Behind the front bearings of a lathe spindle lies its built-in motor. This part turns with the shaft, keeps the bearings' grease out of the motor, and passes the lock nut's force to the last ball bearing.

Stations run rearward from that bearing's rear face:

- Shaft: 100 js5 up to station 4, then the relief of the nut's thread.
- Bearing's inner ring: face from 103 to 116 mm diameter, turning with the shaft.
- Bearing's outer ring: stands still, and reaches inward to 138.6 mm.
- Housing: a still bore of 140 H9 from station 0 to 6.
- Lock nut M100 x 2: its face is at station 7.

It must last 20,000 h at up to 4,500 rpm without attention. Cutting puts up to 4 kN of thrust on the shaft, on top of the nut's clamping. Yearly quantity: 400.

At 4,500 rpm a seal lip near the 140 bore would rub at about 33 m/s, which rules out contact for 20,000 h. A narrow gap does the job instead: the rim is 139, which leaves 0.5 all round in the housing's bore over 4.5 of length.

That rim is wider than the bearing's outer ring is inside, 138.6, so a flat disc would have no sure clearance there. I cut the front face back by 1.5 everywhere outside 116. Only the hub then touches the bearing, and only on the inner ring.

The hub is 7 long and fills the space up to the nut. Thrust of 4 kN, if all of it came through the face between 103 and 116, 2,240 mm², would give 1.8 MPa. The nut's clamping weighs more, but even 100 kN of it would add only 45 MPa. C45 yields at about 300 MPa, so plain C45, turned from tube, is enough without hardening. Both end faces are ground parallel, since a skewed one would bend the shaft as the nut is tightened. The bore is 100.04 H8 and slides over the shaft's ground seat.

The model, in build123d:

```python
"""Inner labyrinth."""

from build123d import *

SLIP = 0.04  # play of caps, spacers and sliding fits, on the diameter
RING_EDGE = 0.4
THRUST = (100, 150, 24)
SHIELD_L = 7
INNER_LAND_D, OUTER_LAND_D = 116, 140  # abutments of the front rings
SEAL_GAP = 0.5


def section(zero, *corners):
    """Half section of a round piece, from corners given as (diameter, station)."""
    with BuildSketch(Plane.XZ) as sketch:
        Polygon(*[(d / 2, x - zero) for d, x in corners], align=None)
    return sketch.sketch


def band(inner, outer, z, width):
    """Half section of a groove or ring that is centred on z."""
    return section(-z, (inner, -width / 2), (outer, -width / 2), (outer, width / 2), (inner, width / 2))


def plain_ring(bore, outside, length):
    with BuildPart() as ring:
        revolve(band(bore, outside, length / 2, length), Axis.Z)
        chamfer(ring.edges().filter_by(GeomType.CIRCLE), RING_EDGE)
    return ring.part


rim = OUTER_LAND_D - 2 * SEAL_GAP
with BuildPart() as ring:
    add(plain_ring(THRUST[0] + SLIP, rim, SHIELD_L))
    revolve(band(INNER_LAND_D, OUTER_LAND_D, 0, 3), Axis.Z, mode=Mode.SUBTRACT)  # clears cage and outer ring

result = ring.part
```
